This piece feeds and carries four spray nozzle bodies across a strawberry row. Distances are from its near end.

1. The nozzle bodies clamp round a 20 mm diameter at 105, 605, 1,105 and 1,605 mm. Each feeds through a 6.8 mm spigot that enters from below.
2. Two 40 mm wide clamps, also for 20 mm, hold it at 48 and 1,268 mm.
3. A gauge fitting slips 15 mm over the far end. It weighs 0.63 kg with its gauge and must stand at least 130 mm beyond the last nozzle.
4. The near end gets a port for flushing.
5. Pressure is up to 5 bar, of water with plant-protection products.
6. The far end may sag 2 mm at most, and must survive a 100 N push by hand.
7. Two a year; overall at most 1.9 m long.

One tube can be both beam and pipe. The clamps and nozzle bodies set it at 20 mm outside. Stainless 304 resists the spray chemicals and can be welded and brazed at its ends.

The far end decides the wall, since it hangs out 480 mm past the clamp's edge. With 2 mm, the section modulus is 464 mm³. A push of 100 N gives 48,000 / 464 = 103 MPa, about half of yield. The weight of fitting and gauge bends the end by only 0.25 mm. Five bar is nothing to this wall.

The tube is sawn to 1,768 mm, which leaves 163 mm beyond the last nozzle; the fitting covers the last 15.

Four 7 mm holes are drilled through the lower wall only, 0.2 mm larger than the spigots. Saw and drill do all the work, and the plain bore stays open from end to end for cleaning.

The part in CadQuery (millimetres):

```python
"""Boom tube. It lies on z, with its near end at z = 630 and its far end at z = -1138; -y is down."""

import cadquery as cq

BOOM_D, BOOM_WALL, BOOM_FROM, BOOM_TO = 20, 2, -1138, 630
NOZZLES, NOZZLE_PITCH, NOZZLE_FIRST, NOZZLE_HOLE = 4, 500, -975, 7
NOZZLE_XS = [NOZZLE_FIRST + k * NOZZLE_PITCH for k in range(NOZZLES)]


def make_boom_tube():
    tube = (
        cq.Workplane("XY", origin=(0, 0, BOOM_FROM))
        .circle(BOOM_D / 2)
        .circle(BOOM_D / 2 - BOOM_WALL)
        .extrude(BOOM_TO - BOOM_FROM)
    )
    # XZ looks along -y, so the holes go through the lower wall only
    holes = (
        cq.Workplane("XZ")
        .pushPoints([(0, z) for z in NOZZLE_XS])
        .circle(NOZZLE_HOLE / 2)
        .extrude(BOOM_D)
    )
    return tube.cut(holes)


result = make_boom_tube()
```
